This lower half of the case carries everything inside a 5.8 kg bench shaker, and the user lifts the instrument by it (57 N); 2,000 are needed a year. With heights from the bench and y from a line 150 mm behind the front, it stands on 10 mm high feet at (±78, -92) and (±62, 113), meets a 212 mm wide shell at height 37, whose front edge has a notch 135.8 mm wide and 2.7 mm high for a tongue, and is screwed to the shell's 7 mm bosses, which end at height 77 at (±82, -118) and 122 at (±82, 98). Inside stand an iron drive frame, on 18 mm legs with 10 mm end pins at (±62, -9) and (±62, 89), a 129 x 97 mm mains supply with M3 threads at (-47, -78) and (31, -78), and a mains plate screwed at (±30, 118), whose inlet and switch face out through a window 78 mm wide, from height 25 up to 66 in the shell, in a flat at y 136. Under the motor a balance weight of 27.5 mm radius turns about (0, 35), with its underside at height 15, 2 mm above the floor; motor and supply draw air from below, and the outside is wiped with ethanol.

The base surrounds mains parts and has many fixing points, so it is moulded in flame-retardant ABS, with 3 mm walls.

- **Drive frame:** its pins pass 10.3 mm holes in the floor, so the leg screws can tighten on iron and don't squeeze plastic. Ribs 1.8 mm thick and 5 mm high stiffen the floor there.
- **Posts:** four 13.5 mm posts rise to the shell's bosses. They are cored from below, which leaves a 2 mm wall instead of a thick lump. A tapered nest 2 mm deep centres each boss.
- **Air:** three groups of ten slots, 3.2 x 24 mm, lie under motor and supply. The ribs that carry the supply are open in the middle to let air through.
- **Lifting:** a recess 130 mm long and 7 mm high under each side takes the fingers.
- **Seam:** lips 3 mm high along both sides locate the shell.

The part in CadQuery (millimetres):

```python
"""Base."""

import cadquery as cq
from math import acos, atan2, cos, pi, radians, sin, sqrt, tan

WIDTH, FRONT, SEAM, BOTTOM = 212, -150, 37, 10
DRAFT = 1
BASE_LEAN = 20
WALL, INSIDE_R = 3, 0.5
NOSE_W = 216
NOSE_R = 30
REAR_R = 8
REAR_AT_SEAM = (117, 157)
BAY_W, BAY_Y, PORT_W, PORT_Z = 90, 136, 78, (25, 66)  # flat and window for the mains parts
VENT_W = 3.2
VENT_H = 24
VENT_PITCH = 6.4
TONGUE_W = 135
TONGUE_H = 2.5
LIP_T, LIP_H, LIP_L = 1.3, 3, 210
GRIP_L, GRIP_H, GRIP_X = 130, 7, 84
POSTS = [(x, y, z) for x in (-82, 82) for y, z in ((-118, 77), (98, 122))]  # case screws
POST_D = 13.5
NEST_H = 2
BOSS_D = 7
PILOT_D = 2.8
FEET = [(x * s, y) for s in (-1, 1) for x, y in ((78, -92), (62, 113))]
RIB_T, RIB_H, FLOOR = 1.8, 5, BOTTOM + WALL
AXIS_Y = 35
DECK_Y = 5
CAST_DRAFT = 2
LEGS, LEG_D, LEG_PIN = [(x, DECK_Y + y) for x in (-62, 62) for y in (-49, 49)], 18, 10
SUPPLY_AT = (-8, -78)
SUPPLY_HOLES = [(-39, 0), (39, 0)]
REAR_Y = BAY_Y - WALL - 0.7
REAR_SCREWS = [(-30, -14), (30, -14)]


def slope(angle):
    return tan(radians(angle))


def peg(places, z, d, h, draft=DRAFT):
    """Cones of diameter d at their tips, which stand h above the places at height z."""
    cone = cq.Solid.makeCone(d / 2 + h * slope(draft), d / 2, h)
    return cq.Workplane("XY", origin=(0, 0, z)).pushPoints(places).eachpoint(lambda loc: cone.moved(loc))


def bore(places, z, d, h):
    """Plain holes from the places at height z, h upward (downward, if negative)."""
    return cq.Workplane("XY", origin=(0, 0, z)).pushPoints(places).circle(d / 2).extrude(h)


def trapezoid(width, height, angle):
    """Corners of a trapezoid that stands on the middle of its long side (hangs, if height is negative)."""
    top = width / 2 - abs(height) / slope(angle)
    return [(-width / 2, 0), (width / 2, 0), (top, height), (-top, height)]


def case_plan(z, inset):
    """The outline at height z: a bowed back with rounded corners, and a rounded nose."""
    lean = (SEAM - z) * slope(BASE_LEAN)
    side = WIDTH / 2 - lean
    corner, middle = [y - lean for y in REAR_AT_SEAM]

    def around(x, y, r, angle):
        return (x + r * cos(angle), y + r * sin(angle))

    # the nose's corner ends where it meets the side
    nose = (NOSE_W / 2 - NOSE_R, FRONT + NOSE_R, NOSE_R - lean - inset)
    meet = -acos((side - inset - nose[0]) / nose[2])

    # the rear corner is tangent to the side and to the bow
    bow_r = (side**2 + (middle - corner) ** 2) / (2 * (middle - corner))
    rear_x = side - REAR_R
    rise = sqrt((bow_r - REAR_R) ** 2 - rear_x**2)
    rear_corner = (rear_x, middle - bow_r + rise, REAR_R - inset)
    turn = atan2(rise, rear_x)

    right = [around(*nose, a) for a in (-pi / 2, (meet - pi / 2) / 2, meet)]
    right += [around(*rear_corner, a) for a in (0, turn / 2, turn)]
    left = [(-x, y) for x, y in right]
    return (
        cq.Workplane("XY", origin=(0, 0, z))
        .moveTo(*right[0])
        .threePointArc(right[1], right[2])
        .lineTo(*right[3])
        .threePointArc(right[4], right[5])
        .threePointArc((0, middle - inset), left[5])
        .threePointArc(left[4], left[3])
        .lineTo(*left[2])
        .threePointArc(left[1], left[0])
        .close()
        .val()
    )


def bay(inset):
    """The flat in the back, drafted downward from the seam."""
    grow = 2 * (inset + 110 * slope(DRAFT))
    return (
        cq.Workplane("XY", origin=(0, BAY_Y + 30, SEAM - 110))
        .rect(BAY_W + grow, 60 + grow)
        .workplane(offset=110)
        .rect(BAY_W + 2 * inset, 60 + 2 * inset)
        .loft(ruled=True)
    )


def base_body(inset):
    """The base's outer shape, or the shape that lies inset inside it."""
    plans = [case_plan(z, inset) for z in (BOTTOM + inset, SEAM)]
    body = (
        cq.Workplane(obj=cq.Solid.makeLoft(plans, True))
        .faces("<Z")
        .edges()
        .fillet(2 * INSIDE_R if inset else WALL)
        .cut(bay(inset))
    )
    # finger recesses under both sides
    x, h = GRIP_X - inset, GRIP_H + inset
    leaning = (
        cq.Workplane("XZ", origin=(x, 0, BOTTOM))
        .polyline([(0, 0), (30, 0), (30, h), (h * slope(BASE_LEAN), h)])
        .close()
        .extrude(GRIP_L, both=True)
    )
    grip = (
        cq.Workplane("YZ", origin=(x, 0, BOTTOM))
        .polyline(trapezoid(GRIP_L + 4.5 * inset, h, 25))
        .close()
        .extrude(30)
        .intersect(leaning)
    )
    return body.cut(grip).cut(grip.mirror("YZ"))


legs = [(x, AXIS_Y + y) for x, y in LEGS]
supply = [(SUPPLY_AT[0] + x, SUPPLY_AT[1] + y) for x, y in SUPPLY_HOLES]
rear = [(x, REAR_Y + y) for x, y in REAR_SCREWS]

base = base_body(0).cut(base_body(WALL))

tongue = (
    cq.Workplane("XZ", origin=(0, FRONT, SEAM))
    .polyline(trapezoid(TONGUE_W, TONGUE_H, 50))
    .close()
    .extrude(-WALL)
)
lips = (
    cq.Workplane("XY", origin=(0, 0, SEAM))
    .rarray(WIDTH - 2 * WALL + LIP_T, 1, 2, 1)
    .rect(LIP_T, LIP_L)
    .extrude(LIP_H, taper=DRAFT)
)
port = (
    cq.Workplane("XZ", origin=(0, BAY_Y, SEAM))
    .polyline(trapezoid(PORT_W, PORT_Z[0] - SEAM, 90 - DRAFT))
    .close()
    .extrude(5, both=True)
)
base = base.union(tongue).union(lips).cut(port)

# ribs stiffen the floor under the chassis; those that carry the supply are open in the middle, for air
cross_ribs = (
    cq.Workplane("XY", origin=(0, 0, FLOOR))
    .pushPoints([(0, y) for x, y in legs[:2]])
    .rect(2 * legs[2][0] + RIB_T, RIB_T)
    .extrude(RIB_H, taper=0.5)
)
supply_ribs = (
    cq.Workplane("XY", origin=(0, SUPPLY_AT[1], FLOOR))
    .rarray(2 * legs[2][0] - 20, 70, 2, 2)
    .rect(20 + RIB_T, RIB_T)
    .extrude(RIB_H, taper=0.5)
)
long_ribs = (
    cq.Workplane("XY", origin=(0, 0, FLOOR))
    .pushPoints([(x, SUPPLY_AT[1] - 35) for x, y in legs[::2]])
    .rect(RIB_T, legs[1][1] - SUPPLY_AT[1] + 35, centered=(True, False))
    .extrude(RIB_H, taper=0.5)
)
base = base.union(cross_ribs).union(supply_ribs).union(long_ribs)

base = base.union(peg(legs, FLOOR, LEG_D + 7, RIB_H))
base = base.cut(peg(legs, FLOOR, LEG_D + 3, RIB_H, -CAST_DRAFT))
base = base.union(peg(supply + rear, FLOOR, BOSS_D + 1, RIB_H))
base = base.union(peg(FEET, FLOOR, BOSS_D, RIB_H))
for x, y, z in POSTS:
    base = base.union(peg([(x, y)], FLOOR, POST_D, z + NEST_H - FLOOR))
for x, y, z in POSTS:
    base = base.cut(peg([(x, y)], BOTTOM, POST_D - 4, z - WALL - BOTTOM))
    base = base.cut(bore([(x, y)], z, 3.9, -WALL))
    base = base.cut(peg([(x, y)], z, BOSS_D + 2, NEST_H, -20))  # centres the shell's boss

base = base.cut(bore(legs, BOTTOM, LEG_PIN + 0.3, WALL))
for places, d in ((supply + rear, 3.4), (FEET, PILOT_D - 0.1)):
    base = base.cut(peg(places, BOTTOM, d, WALL + RIB_H, 0.5))

# air inlets under the motor and the supply
for x, y in ((0, AXIS_Y + 20), (0, AXIS_Y - 15), SUPPLY_AT):
    vents = (
        cq.Workplane("XY", origin=(x, y, BOTTOM))
        .rarray(VENT_PITCH, 1, 10, 1)
        .rect(VENT_W, VENT_H)
        .extrude(WALL)
    )
    base = base.cut(vents)

result = base
```
